To stop a pipette's volume wheel being lifted by accident, this part reaches over the wheel's rim, and a fingernail draws it back 1.05 mm when the user wants to recalibrate; it must return by itself. From the pipette's axis, the rim extends to 9.95 mm, its top 0.2 mm below the slide's bed, and the skirt above it to 9.1 mm. The finger rest, which swings 40° each way round the wheel, provides a channel 3.16 mm wide, a stop face at 16.1 mm, a curved rear wall of 17 mm radius in a room 17.8 mm wide, and a ceiling 1.1 mm above the bed; from 11 mm outward this ceiling is a label window, which the user takes off to recalibrate. Expect steam at 121 °C and 40,000 pieces a year.

The part needs its own return spring, and there is only 1.1 mm of height, so I mould slider and spring as one flat piece of PEEK, 1 mm thick. PEEK keeps its spring after steam at 121 °C.

The body is 3 mm wide, with 0.08 mm of play at each side of the channel. Its front is an arc of 9.15 mm radius about the pipette's axis, so it fits the skirt wherever the rest is swung. It covers 0.8 mm of the rim. The back ends at 15.05 mm, which leaves just the 1.05 mm of travel to the stop.

Two wings reach 7.2 mm sideways and lean on the curved wall. They are about 0.5 mm thick and bend some 1.3 mm at full travel, a strain of 1.5 × 0.5 × 1.3 / 7.2² = 1.9%. Thicker wings would strain more and pull harder on the nail.

A hole of 1.6 by 1.4 mm gives the nail its hold.

CAD program (FreeCAD, mm):

```python
"""Calibration slider."""

import FreeCAD as App
import Part
from FreeCAD import Vector

SKIRT_R = 9.1
LATCH_W = 3
LATCH_T = 1
LATCH_TRAVEL = 1.05
LATCH_STOP = 16.1
LATCH_END, WING_X, WING_T = LATCH_STOP - LATCH_TRAVEL, 8.7, 0.5

half = [(LATCH_W / 2, 0), (LATCH_W / 2, LATCH_END - WING_T), (WING_X, LATCH_END - WING_T - 0.1), (WING_X, LATCH_END - 0.15),
        (LATCH_W / 2, LATCH_END)]
outline = half + [(-x, y) for x, y in reversed(half)]
profile = Part.makePolygon([Vector(x, y, 0) for x, y in outline + outline[:1]])
slider = Part.Face(profile).extrude(Vector(0, 0, LATCH_T))

skirt = Part.makeCylinder(SKIRT_R + 0.05, LATCH_T)

# for a nail
slot = Part.makeBox(1.6, 1.4, LATCH_T, Vector(-1.6 / 2, LATCH_END - 1.8 - 1.4 / 2, 0))
slot = slot.makeFillet(0.3, [e for e in slot.Edges if abs(e.CenterOfMass.z - LATCH_T / 2) < 1e-6])

result = slider.cut(skirt).cut(slot)
Part.show(result)
```
